Where a lopper's steel jaw enters its tubular handle, a cap is needed to cover the tube's mouth and to act as the stop when the telescopic handle is pushed home. The datum is the front face of a 1 mm liner flange, 22 mm across with a 0.4 mm chamfer round its front edge, that covers the tube's end.

The tube behind is 22.12 mm over its paint. The jaw's neck leaves through the cap, 5.5 mm thick and 17 mm wide. One edge flares at R20: it adds 0.15 mm at the datum and 0.5 mm 2 mm ahead of it. A 4 mm pin crosses tube and neck 6.5 mm behind the datum and is driven in from below after the cap is on. A sliding collar, 27 mm outside and 22.4 mm inside, hits the cap's rear rim with up to 300 N. The cap should not stand out past the collar. Wet, dirty use; 120,000 a year.

The cap is injection moulded in PA6 with 30% glass fibre, which is tough enough for knocks and does not rust. It is parted at its rim, drafted inside and out, and gated on the front wall, whose 4 mm set last.

It is 15 mm long and 25.5 mm across at the rim, inside the collar's 27 mm. The rim gives the collar about 110 mm² to land on, under 3 MPa at 300 N if contact is even.

The 4 mm front wall has a slot 5.7 mm high and 19.3 mm wide at the front, narrowing inward to 17.4 mm along the flare's R20. It seats against the flare of the neck, so the cap is shut in between flare and liner and needs no fastener. The length covers the cross pin. A single 4.5 mm hole in the underside lets the pin be driven in, and the top stays closed. The front edge is rounded at 2 mm so that it slides past twigs; a round of 2.5 mm would run into the slot's corners.

The front wall and the material are chosen for the stop. The cap passes the collar's 300 N on to the flare, which it meets at one end of the slot only, on 5.5 × 4 mm, or 22 mm². The flare slopes at about 13° there and acts as a wedge: with friction of 0.1 to 0.2 at flare and tube, it presses on the slot's end with about 720 to 500 N, or 33 to 23 MPa, where the filled PA6 bears about 100 MPa when moist. The wedge also pushes the wall beyond the slot's end outward with up to 680 N, and the front wall has about 11.5 mm² on either side of the neck to hold it. Leaving out the thin skirt behind, that is about 30 MPa in shear, where the filled PA6 bears about 60.

A 2 mm front wall in plain PA6 is too weak. It meets the flare on 11 mm² at about 10°, with about 810 to 540 N, or 74 to 49 MPa, and moist PA6 yields at about 45 MPa. Glass fibre alone does not cure it: the outward push is then up to 790 N, and with the same rounding the 2 mm wall has only about 5.8 mm² on either side, or about 68 MPa in shear.

CAD program (OpenSCAD, mm):

```openscad
/*
Ferrule: the cap on the tube's mouth, in PA6 with 30% glass fibre.

z = 0 is the cap's front face and z runs back along the tube; the brief's datum is at z = 4. +x is up.
*/

$fn = 96;

INNER_D = 22;
PIN_D = 4;
DRAFT = 0.6;
JAW_T = 5.5;  // thickness of the jaw's neck, here called the tang
TANG_W = 17;
TANG_PIN_AT = 10.5;

FERRULE_D = 25.5;
FERRULE_L = 15;
FERRULE_WALL = 4;  // the front wall takes the collar's push to the flare
FERRULE_R = 2;

FERRULE_BORE = INNER_D + 0.2;
SLOT_T = JAW_T + 0.2;
SLOT_W = TANG_W + 0.1;  // without the flare

NECK_R = 20;  // the flare of the jaw's neck shuts the cap in
FLARE_AT = 6.5;  // the flare starts at this z and widens forward
FERRULE_HOLE = PIN_D + 0.5;  // the tang's pin is driven in from below

SLOT_STEPS = 16;
eps = 0.01;

// A drafted round of length l, with its front edge filleted.
module drafted_round(r_front, r_back, l, fillet) {
    r_far = 2 * r_back - r_front;  // the profile runs on to 2 * l, so that the back edge stays sharp
    rotate_extrude()
        intersection() {
            translate([0, -1])
                square([r_far + 1, l + 1]);
            offset(r = fillet)
                offset(delta = -fillet)
                    polygon([[-r_front, 0], [r_front, 0], [r_far, 2 * l], [-r_far, 2 * l]]);
        }
}

module body() {
    drafted_round(FERRULE_D / 2 - 0.25, FERRULE_D / 2, FERRULE_L, FERRULE_R);
}

module bore() {
    translate([0, 0, FERRULE_WALL])
        drafted_round(FERRULE_BORE / 2, FERRULE_BORE / 2 + FERRULE_L * tan(DRAFT), FERRULE_L, 0.5);
}

// Half the slot's width, z behind the front face: its ends follow the neck's flare.
function slot_half(z) = SLOT_W / 2 + NECK_R - sqrt(pow(NECK_R, 2) - pow(FLARE_AT - z, 2));

module slot() {
    slot_z = [for (i = [0 : SLOT_STEPS]) -eps + (FERRULE_WALL + 2 * eps) * i / SLOT_STEPS];
    rotate([90, 0, 90])
        linear_extrude(SLOT_T, center = true)
            polygon(concat(
                [for (i = [0 : SLOT_STEPS]) [slot_half(slot_z[i]), slot_z[i]]],
                [for (i = [SLOT_STEPS : -1 : 0]) [-slot_half(slot_z[i]), slot_z[i]]]
            ));
}

module pin_hole() {
    translate([-FERRULE_D / 2 - eps, 0, TANG_PIN_AT])
        rotate([0, 90, 0])
            cylinder(d = FERRULE_HOLE, h = FERRULE_D / 2);
}

difference() {
    body();
    bore();
    slot();
    pin_hole();
}
```
